The front of a robot's head: it frames a screen and a camera, and closes the head's shell. Datum: the middle of the face; depth counts back from its front.

- Shell: its front edge lies 14.6 mm back and is 178 x 296 mm, its sides bowed by 8 mm, its top and bottom by 12 mm, with 22 mm corners. It has M3 threaded inserts, their faces 14 mm back, at 52 mm to each side, 135 up, and at 56 mm to each side, 135 down. As a printed part it may be 0.8 mm out in height.
- Screen panel: 143 x 235 x 5.5 mm, its middle 10 mm down. Its picture, 125 x 222 mm, is centred 7 mm down.
- Depth camera: 90 x 25 x 25 mm with round ends, its middle 123 mm up. Its lenses span 73 mm and are up to 11 mm across.

Both units are put in from behind, and foam in the shell presses them forward. Users' faces come close. We need one a year.

Two pockets, two windows and a bowed outline in one piece suit printing, and sintered PA12 needs no supports. It is white, like a face, and has no tool to pay for.

The frame is 14 mm thick and follows the shell's outline. The front edge is rounded to 4 mm, because cheeks come near it.

The screen's pocket starts 3 mm behind the front, with 0.3 mm of play at the sides and below, and 0.7 mm above. With 0.3 mm above too, the play in height would be 0.6 mm, and a print that is 0.8 mm short in 296 is 0.64 mm short here; 1 mm takes that up. The window is 131 x 228 mm, 3 mm larger than the picture on each side. It laps the panel by 6 mm at the sides and 6.5 mm below, but only 0.5 mm above, since the picture sits high; the sides hold the panel. The camera's pocket starts 2 mm back, behind an 82 x 19 mm slot that shows all its lenses. A 2 mm web parts the two pockets.

Four M3 screws sit in 6.5 mm counterbores, 4 mm deep, so their heads lie under the surface. Their holes are 3.6 mm, and the lower two are drawn out upright by 2 mm, together with their counterbores, to take up the errors in height. The shell may be 0.8 mm out, and the frame, which is printed too, 0.8 mm the other way, which makes 1.6 mm. The upper holes give 0.3 mm and the lower ones 1.3 mm, which is just enough. In round counterbores the 5.5 mm heads would stop after 0.5 mm, and 0.8 mm would be missing. The long counterbores leave 2.9 mm of wall to the screen's pocket and to the frame's edge, and cut 1 mm into its rounding.

CAD program (build123d, mm):

```python
"""Face frame."""

from build123d import *

HEAD_ROWS = [(14.6, 178, 296), (120, 172, 276), (228, 154, 248)]  # y, width, height
HEAD_SIDE_SAG, HEAD_TOP_SAG, HEAD_R, HEAD_WALL, FRAME_T = 8, 12, 22, 3, 14
WINDOW, WINDOW_Z, PANEL, PANEL_Z = (131, 228), -7, (143, 5.5, 235), -10
CAMERA, CAMERA_Z, CAMERA_WINDOW = (90, 25, 25), 123, (82, 19)
FACE_SCREWS = [(52, 135), (56, -135)]
FACE_HOLE, FACE_COUNTERBORE = 3.6, 6.5  # M3, ISO 273 coarse and DIN 974
FACE_SLOT = 2  # the lower holes and counterbores are so much longer than wide, to take up both prints' errors in height
PANEL_SPARE = 0.4  # more room above the screen, for a print that comes out short


def facing(at, way):
    """The place of a screw, nut or hole whose own z points that way."""
    return Plane(at, z_dir=way).location


def head_outline(y, wide, high, inset=0.0):
    x, z = wide / 2 - inset, high / 2 - inset
    cx, cz = x - HEAD_SIDE_SAG, z - HEAD_TOP_SAG
    spots = [(cx, -cz), (x, 0), (cx, cz), (0, z), (-cx, cz), (-x, 0), (-cx, -cz), (0, -z), (cx, -cz)]
    face = Face(Wire([Edge.make_three_point_arc(*((a, y, b) for a, b in spots[k:k + 3])) for k in range(0, 8, 2)]))
    return face.fillet_2d(HEAD_R - inset, face.vertices()).outer_wire()


CAMERA_Y = 2


def camera_prism(grow, start, end):
    with BuildSketch(Plane.XZ.offset(-start)) as sketch, Locations((0, CAMERA_Z)):
        SlotOverall(CAMERA[0] + 2 * grow, CAMERA[2] + 2 * grow)
    return Solid.extrude(sketch.sketch.face(), (0, end - start, 0))


FACE_SCREW_SEAT = 4

with BuildPart() as piece:
    extrude(Face(head_outline(0, *HEAD_ROWS[0][1:])), FRAME_T, dir=(0, 1, 0))
    fillet(piece.faces().sort_by(Axis.Y)[0].edges(), 4)
    with BuildSketch(Plane.XZ):
        with Locations((0, WINDOW_Z)):
            RectangleRounded(*WINDOW, 1.5)
        with Locations((0, CAMERA_Z)):
            SlotOverall(*CAMERA_WINDOW)
    extrude(amount=-FRAME_T, mode=Mode.SUBTRACT)
    with BuildSketch(Plane.XZ.offset(-HEAD_WALL)), Locations((0, PANEL_Z + PANEL_SPARE / 2)):
        Rectangle(PANEL[0] + 0.6, PANEL[2] + 0.6 + PANEL_SPARE)
    extrude(amount=-FRAME_T, mode=Mode.SUBTRACT)
    add(camera_prism(0.3, CAMERA_Y, FRAME_T), mode=Mode.SUBTRACT)
    with Locations(*(facing((s * x, 0, z), (0, -1, 0)) for x, z in FACE_SCREWS[:1] for s in (1, -1))):
        CounterBoreHole(FACE_HOLE / 2, FACE_COUNTERBORE / 2, FACE_SCREW_SEAT)
    x, z = FACE_SCREWS[-1]
    for wide, deep in ((FACE_HOLE, FRAME_T), (FACE_COUNTERBORE, FACE_SCREW_SEAT)):
        with BuildSketch(Plane.XZ), Locations((x, z), (-x, z)):
            SlotCenterToCenter(FACE_SLOT, wide, rotation=90)
        extrude(amount=-deep, mode=Mode.SUBTRACT)

result = piece.part
```
